Turning a 12 mm half shaft by 12 degrees opens the breaker. Three coils and a push button must be able to do that, through one piece fixed to the shaft.

Datum: the shaft's axis, and the trip coil along it. The shaft has a flat facing down, 4.5 mm below the axis, from 90 mm left to 25 mm right. Two M4 threads run up into it, 2 and 68 mm left.

- Coils: at 0, 36 and 72 mm left, 28 mm in front of the axis. Their 6 mm pins rest 8.5 mm below it and rise 10 mm. The trip coil pushes with 80 N, the others with 50 N.
- Button rod: 8 mm thick, 17.5 mm right, 20 mm above the axis. Its tip rests 11 mm in front and moves 8 mm rearward with up to 50 N.
- Return spring: 84 mm left, 31 mm behind, pulling up with a round hook of 1.1 mm wire, 8.3 mm wide inside.
- Stop screw: 84 mm left, 16 mm behind, pointing down to 4.5 mm below the axis.

The shaft needs 0.85 N m and must spring back in about 5 ms, so keep it light. 1,000 a year.

One flat plate under the shaft can reach all three coils, the spring and the stop; only the button needs a raised face. So it is cut from 3 mm mild steel by laser, bent once and zinc plated. Two M4 screws hold it against the flat.

To keep the inertia low it is a 16 mm strip with separate fingers instead of a full plate. Each finger is 10 mm wide and ends 5 mm past its coil's axis. The weaker coils give 50 x 0.028 = 1.4 N m, against the 0.85 needed. The trip coil bends its finger with 80 x 20/15 mm³ = 107 MPa. In 2 mm sheet that would be 240 MPa, just past yield.

A 10 mm wide tail takes the spring in a 3 mm hole and rests on the stop screw. The hole lies 4.8 mm in front of the spring's line of pull, because the hook passes through it and round the tail's end. The button's tab is 14 mm wide and stands 1 mm clear of the rod, so the shaft rests on its stop and not on the button. Beside the tab the plate's edge is set back to where the bend begins, so that the sheet doesn't tear.

CAD program (build123d, mm):

```python
"""Trip plate. A finger over each coil, a tab for the button and a tail for the return spring; light, so that the half shaft resets in time.

The origin lies on the shaft's axis, 88 to the right of the trip coil; x runs to the right, y to the rear, z up.
HALF_SHAFT, TRIP_COIL and RESET_HOOK are places (y, z) in the breaker.
"""

from math import atan2, cos, degrees, radians, sin
from build123d import *

BUTTON_X = 70.5
HALF_SHAFT = (65, 256)
TRIP_COIL_XS, TRIP_COIL = (-88, -124, -160), (37, 185.5)
RESET_X = -172
TRIP_FLAT = 4.5
TRIP_TAB = 10
TRIP_SCREW_XS = (-90, -156)
RESET_HOOK = (96, 248)
CUT = Mode.SUBTRACT
WAYS = {"x": (1, 0, 0), "y": (0, 1, 0), "z": (0, 0, 1), "-x": (-1, 0, 0), "-y": (0, -1, 0), "-z": (0, 0, -1)}
ORIGIN = (0, 0)


def polar(centre, radius, angle):
    return centre[0] + radius * cos(radians(angle)), centre[1] + radius * sin(radians(angle))


def heading(start, end):
    return degrees(atan2(end[1] - start[1], end[0] - start[0]))


def across(axis, at=0):
    """The sketch plane across an axis. Its coordinates are (y, z), (x, z) or (x, y)."""
    return {"x": Plane.YZ.offset(at), "y": Plane.XZ.offset(-at), "z": Plane.XY.offset(at)}[axis]


def outline(corners):
    """A polygon. A third number rounds its corner."""
    with BuildSketch() as sketch:
        ordered = corners if sum(a[0] * b[1] - a[1] * b[0] for a, b in zip(corners, [*corners[1:], corners[0]])) > 0 else corners[::-1]
        Polygon(*[corner[:2] for corner in ordered], align=None)
        for u, v, *radius in corners:
            if radius and radius[0]:
                fillet(sketch.vertices().sort_by_distance((u, v, 0))[0], radius[0])
    return sketch.sketch


def sheet_faces(path, thickness, radius):
    """Both faces of a bent sheet. The metal lies on the right of the path; radius is the inner one."""
    ways = [heading(a, b) for a, b in zip(path, path[1:])]
    near, far = [path[0]], [polar(path[0], thickness, ways[0] - 90)]
    for corner, before, after in zip(path[1:], ways, ways[1:]):
        turn = (after - before + 180) % 360 - 180
        near.append((*corner, radius + thickness * (turn < 0)))
        far.append((*polar(corner, thickness / cos(radians(turn / 2)), before + turn / 2 - 90), radius + thickness * (turn > 0)))
    return [*near, path[-1]], [*far, polar(path[-1], thickness, ways[-1] - 90)]


def folded(path, thickness, radius=None):
    near, far = sheet_faces(path, thickness, radius or thickness)
    return near + far[::-1]


def pad(axis, section, start, end, mode=Mode.ADD):
    """Extrudes a sketch, or the polygon of a list of corners, along an axis."""
    sketch = outline(section) if isinstance(section, list) else section
    extrude(across(axis, min(start, end)) * sketch, abs(end - start), dir=WAYS[axis], mode=mode)


def boss(axis, diameter, start, end, centres=(ORIGIN,), mode=Mode.ADD):
    with BuildSketch() as circles:
        with Locations(*centres):
            Circle(diameter / 2)
    pad(axis, circles.sketch, start, end, mode)


def drill(axis, diameter, start, end, centres=(ORIGIN,)):
    boss(axis, diameter, start, end, centres, CUT)


TRIP_PLATE_XS = (RESET_X - 5, 7 - BUTTON_X)

(left, right), t, tail = TRIP_PLATE_XS, 3, RESET_HOOK[0] - HALF_SHAFT[0]
under, tab, relief = -TRIP_FLAT - t, right - 14, 2 * t - TRIP_TAB
tip = TRIP_COIL[0] - HALF_SHAFT[0] - 5
fingers = [(x + u, y, 3) for x in sorted(TRIP_COIL_XS) for u, y in ((-5, -8), (-5, tip), (5, tip), (5, -8))]
with BuildPart() as plate:
    pad("z", [(left, -8, 3), *fingers[:-1], (fingers[-1][0], relief), (right, relief), (right, 8, 3), (left + 10, 8, 3), (left + 10, tail + 3.3, 2), (left, tail + 3.3, 2)], under, -TRIP_FLAT)
    pad("x", folded([(0, under), (-TRIP_TAB, under), (-TRIP_TAB, 30)], t), tab, right)
    drill("z", 4.5, under, 0, [(x, 0) for x in TRIP_SCREW_XS])
    drill("z", 3, under, 0, [(RESET_X, tail - 4.8)])

result = plate.part
```
